We need the body that closes the right-hand rope winch of a powered walking suit. Measure z along the winch's axis from the front cover's outer face.

- Covers fill z 0 to 2 and 29.5 to 31.5. Their spigots, 84.96 and 82.96 mm across, reach in 0.9 and 1.6 mm. Each has six M2 clearance holes at 44.4 mm radius, the first at 15 degrees, and a 2 mm dowel at 180 (front) or 225 degrees (rear).
- A bearing 85 mm across sits at z 3 to 13.
- Behind it turns an 81.8 mm drum. Its 1.5 mm rope leaves along x = 40 toward -y, through an outlet at z 16.5. The groove is a helix, so the rope comes off the drum anywhere from z 15.4 to 18.6. Slack rope must stay in its groove.
- The rope's sheath ends in a 9 mm sleeve, grooved 2.2 to 5.3 mm from its end, which pushes back with 200 N.
- Motor leads leave at 45 degrees, behind z 26.
- Above y = -5, stay within 47 mm radius.

Ten a year, used indoors.

Bearing, drum and both covers must share one axis, so I mill the body from 6061-T6 and bore it from the front in one clamping: 85 mm to z 13, then 83 mm. The 1 mm step backs the bearing. The smaller bore leaves 0.6 mm round the drum, too little for a 1.5 mm rope to slip out.

The outside is 93 mm, which gives walls of 4 and 5 mm. On the covers' screw circle this leaves the M2 threads 0.9 mm of metal toward the bearing and 1.1 mm outside.

A square corner, 13.5 mm wide, runs down to y = -42 and holds the sheath. Its socket is 9.1 mm across and 8 mm deep, and a 5 mm hole leads on along the rope's tangent, wide enough for the rope's wander along the drum: from z 18.6 the rope slants to the sleeve's eye, at z 16.5 and y = -42, so where it enters the hole, at y = -11, its middle is at z 18 and its edge at 18.8, inside the hole's edge at 19. An M3 set screw from the rear drops into the sleeve's groove, so the sheath stays seated when the rope is slack.

A slot 8 mm wide at 45 degrees, open to the rear, lets the motor leads out.

CAD program (build123d, mm):

```python
"""Right housing."""

import functools
import math
from build123d import *

UP = (Align.CENTER, Align.CENTER, Align.MIN)
ACT_D = 93
ACT_T = 31.5
COVER_T = 2
BACK_Z = ACT_T - COVER_T
RIM_R, RIM_SCREWS, RIM_START, RIM_TAP = 44.4, 6, 15, 6.5
DOWEL_D = 2
DOWEL_IN = 4.2
FRONT_DOWEL = 180
REAR_DOWEL = 225
BIG_D = 85
BIG_W = 10
BIG_Z = 3
PLANET_START = 135
ROPE_R = 40
ROPE_Z = 16.5
PULLEY_ROOM = 83
OUTLET_W, OUTLET_Y, OUTLET_TOP, ROPE_HOLE = 13.5, -42, 26, 5
SLEEVE_D = 9
SLEEVE_IN = 8
SLEEVE_GROOVE = 2.5
LEAD_ANGLE = 45
LEAD_W = 8


def polar(radius, angle):
    return (radius * math.cos(math.radians(angle)), radius * math.sin(math.radians(angle)))


def broken(profile):
    """A turned outline of (radius, z); a third number chamfers that corner."""
    points = []
    for k, (r, z, *size) in enumerate(profile):
        for other in (profile[k - 1], profile[(k + 1) % len(profile)]) if size else ():
            step = Vector(other[0] - r, other[1] - z).normalized() * size[0]
            points.append((r + step.X, z + step.Y))
        points += [] if size else [(r, z)]
    return points


def turned(profile):
    with BuildPart() as body:
        with BuildSketch(Plane.XZ):
            with BuildLine():
                Polyline(broken(profile), close=True)
            make_face()
        revolve(axis=Axis.Z)
    return body.part


RIM_HOLES = [polar(RIM_R, RIM_START + 360 / RIM_SCREWS * k) for k in range(RIM_SCREWS)]
LEAD = Rot(0, 0, LEAD_ANGLE)
FRONT_DOWEL_HOLES = [polar(RIM_R, a) for a in (FRONT_DOWEL, 2 * PLANET_START - FRONT_DOWEL)]  # one for each hand
REAR_DOWEL_HOLE = polar(RIM_R, REAR_DOWEL)
BIG_TOP = BIG_Z + BIG_W
SET_SCREW_Y = OUTLET_Y + SLEEVE_IN - 1.5 * SLEEVE_GROOVE


def drill_point(d):
    return d / 2 / math.tan(math.radians(59))


def drilled(d, depth, under=None):
    """A drilled hole from z = 0 down, with the drill's point; a tapped one goes on at its core size."""
    core = [(under[0] / 2, -depth), (under[0] / 2, -under[1])] if under else []
    r, z = core[-1] if under else (d / 2, -depth)
    return turned([(0, 0), (d / 2, 0), (d / 2, -depth), *core, (0, z - drill_point(2 * r))])


def housing_outline():
    with BuildSketch() as outline:
        Circle(ACT_D / 2)
        with Locations((ACT_D / 2, 0)):
            Rectangle(OUTLET_W, -OUTLET_Y, align=(Align.MAX, Align.MAX))
        fillet(outline.vertices().sort_by_distance((ACT_D / 2 - OUTLET_W, -ACT_D / 3))[0], 3.5)
        fillet(outline.vertices().sort_by_distance((ACT_D / 2, OUTLET_Y))[0], 1)
    return outline.sketch


@functools.cache
def make_right_housing():
    rim_hole, dowel_hole = drilled(2, RIM_TAP - 1.5, (1.6, RIM_TAP)), drilled(DOWEL_D, DOWEL_IN, (DOWEL_D - 0.2, DOWEL_IN + 1))
    bore = turned([(0, COVER_T), (BIG_D / 2 + 0.3, COVER_T), (BIG_D / 2, COVER_T + 0.3), (BIG_D / 2, BIG_TOP), (PULLEY_ROOM / 2, BIG_TOP),
                   (PULLEY_ROOM / 2, BACK_Z - 0.3), (PULLEY_ROOM / 2 + 0.3, BACK_Z), (0, BACK_Z)])
    socket, rope_hole, outline = drilled(SLEEVE_D + 0.1, SLEEVE_IN), drilled(ROPE_HOLE, -OUTLET_Y - 3), housing_outline()
    with BuildPart() as housing:
        with BuildSketch(Plane.XY.offset(COVER_T)):
            add(outline)
        extrude(amount=OUTLET_TOP - COVER_T)
        with Locations((0, 0, OUTLET_TOP)):
            Cylinder(ACT_D / 2, BACK_Z - OUTLET_TOP, align=UP)
        add(bore, mode=Mode.SUBTRACT)
        with Locations(LEAD * Pos(ACT_D / 2, 0, OUTLET_TOP)):  # the motor's leads leave here
            Box(12, LEAD_W, BACK_Z, align=UP, mode=Mode.SUBTRACT)
        with Locations(Location((ROPE_R, OUTLET_Y, ROPE_Z), (90, 0, 0))):  # seat of the Bowden sleeve, and the rope's way
            add(socket, mode=Mode.SUBTRACT)
            add(rope_hole, mode=Mode.SUBTRACT)
        with Locations((ROPE_R, SET_SCREW_Y, ROPE_Z)):
            Cylinder(1.5, OUTLET_TOP - ROPE_Z, align=UP, mode=Mode.SUBTRACT)
        with Locations(*RIM_HOLES):
            with Locations(Pos(0, 0, BACK_Z), Location((0, 0, COVER_T), (180, 0, 0))):
                add(rim_hole, mode=Mode.SUBTRACT)
        with Locations(Pos(*REAR_DOWEL_HOLE, BACK_Z), Location((*FRONT_DOWEL_HOLES[0], COVER_T), (180, 0, 0))):
            add(dowel_hole, mode=Mode.SUBTRACT)
    return housing.part


result = make_right_housing()
```
